- Houses two brake springs and their plungers, one above the other, beside a lever under a robot.
- Datum: the lever's pivot axis and the underside of the plate above. The lever's face is 7.5 mm from the axis when the brakes are off.
- The plungers meet it 48 mm along the lever, 10 and 27 mm below the plate. Each is 14.3 mm in diameter and 45 long, and follows the lever by up to 17 mm.
- Each spring is 14 mm outside, 146 long free and 62 when pressed, with 98 N.
- A brake wire leaves each spring at its far end through an M6 cable adjuster.
- The plate has 4.5 mm holes 25 and 115 mm from the axis, 59 mm along the lever.
- 40 a year, near floor dust.

Springs this slender would buckle in the open, so each runs in a close bore together with its plunger. I put both bores in one 6061-T6 block, which keeps the pair parallel and needs one fixing.

The bores are 14.5 mm and 102 mm deep. The block starts 5 mm from the lever's face, so a plunger that has moved 17 mm stands out 22 and still has 23 mm of guide. A 12 mm end wall carries the springs and the M6 threads for the adjusters.

With the wires 17 mm apart, 2.5 mm of metal stays between the bores. The block is 114 × 25 × 40 mm, sawn from flat bar. It extends further on one side of the bores to hold two M4 threads for the plate's screws. The bores are drilled and reamed on the mill, and a drill ground flat squares their floors for the springs; the threads are made in a jig. Small chamfers at the mouths lead the plungers in.

The model, in CadQuery:

```python
"""Spring block. Guides the springs and plungers of one axle's two brakes; their cables' adjusters screw into its end.

The origin is on the lever's pivot axis at the plate's top face, 3 mm above its underside; x runs along the bores, y along the lever."""

import cadquery as cq

PITCH = {3: 0.5, 4: 0.7, 5: 0.8, 6: 1, 8: 1.25}
BRAKE_SHEET = 3
LEVER_WIDTH = 15
CABLE_ARM = 48
CABLE_Z = (-13, -30)
SPRING_LENGTH = 62
PLUNGER_BORE = 14.5
PLUNGER_LENGTH = 45
PLUNGER_OUT = 5
SPRING_BLOCK_SIDE, SPRING_BLOCK_WIDTH, SPRING_BLOCK_HEIGHT, SPRING_BLOCK_WALL, SPRING_BLOCK_TAP = 9.5, 25, 40, 12, 8
SPRING_BLOCK_BOLTS = [(x, CABLE_ARM + 11) for x in (25, 115)]
SPRING_SEAT = LEVER_WIDTH / 2 + PLUNGER_LENGTH + SPRING_LENGTH
SPRING_BLOCK_X = (LEVER_WIDTH / 2 + PLUNGER_OUT, SPRING_SEAT + SPRING_BLOCK_WALL)
SPRING_BLOCK_Y = (CABLE_ARM - SPRING_BLOCK_SIDE, CABLE_ARM - SPRING_BLOCK_SIDE + SPRING_BLOCK_WIDTH)
SPRING_BLOCK_Z = (-BRAKE_SHEET - SPRING_BLOCK_HEIGHT, -BRAKE_SHEET)


def tapped(size, depth):
    """Cutter for a blind tapped hole: the thread, three more pitches of core hole, and the drill's point."""
    core = size - PITCH[size]
    bottom = depth + 3 * PITCH[size]
    return (
        cq.Workplane("XZ")
        .polyline([(0, 0), (size / 2, 0), (size / 2, -depth), (core / 2, -depth), (core / 2, -bottom), (0, -bottom - 0.3 * core)])
        .close()
        .revolve(360, (0, 0, 0), (0, 1, 0))
    )


BREAK = 0.5  # lead-in at the bores' mouths

mouth, end = SPRING_BLOCK_X
mouth_plane = cq.Plane(origin=(mouth, CABLE_ARM, 0), xDir=(0, -1, 0), normal=(-1, 0, 0))
bores = [(0, z) for z in CABLE_Z]

part = (
    cq.Workplane("XY")
    .box(end - mouth, SPRING_BLOCK_WIDTH, SPRING_BLOCK_HEIGHT, centered=False)
    .translate((mouth, SPRING_BLOCK_Y[0], SPRING_BLOCK_Z[0]))
    .copyWorkplane(cq.Workplane(mouth_plane))
    .pushPoints(bores)
    .cskHole(PLUNGER_BORE, PLUNGER_BORE + 2 * BREAK, 90, depth=SPRING_SEAT - mouth)
    .pushPoints(bores)
    .hole(6, end - mouth)
)

tap = tapped(4, SPRING_BLOCK_TAP)
for x, y in SPRING_BLOCK_BOLTS:
    part = part.cut(tap.translate((x, y, SPRING_BLOCK_Z[1])))

result = part
```
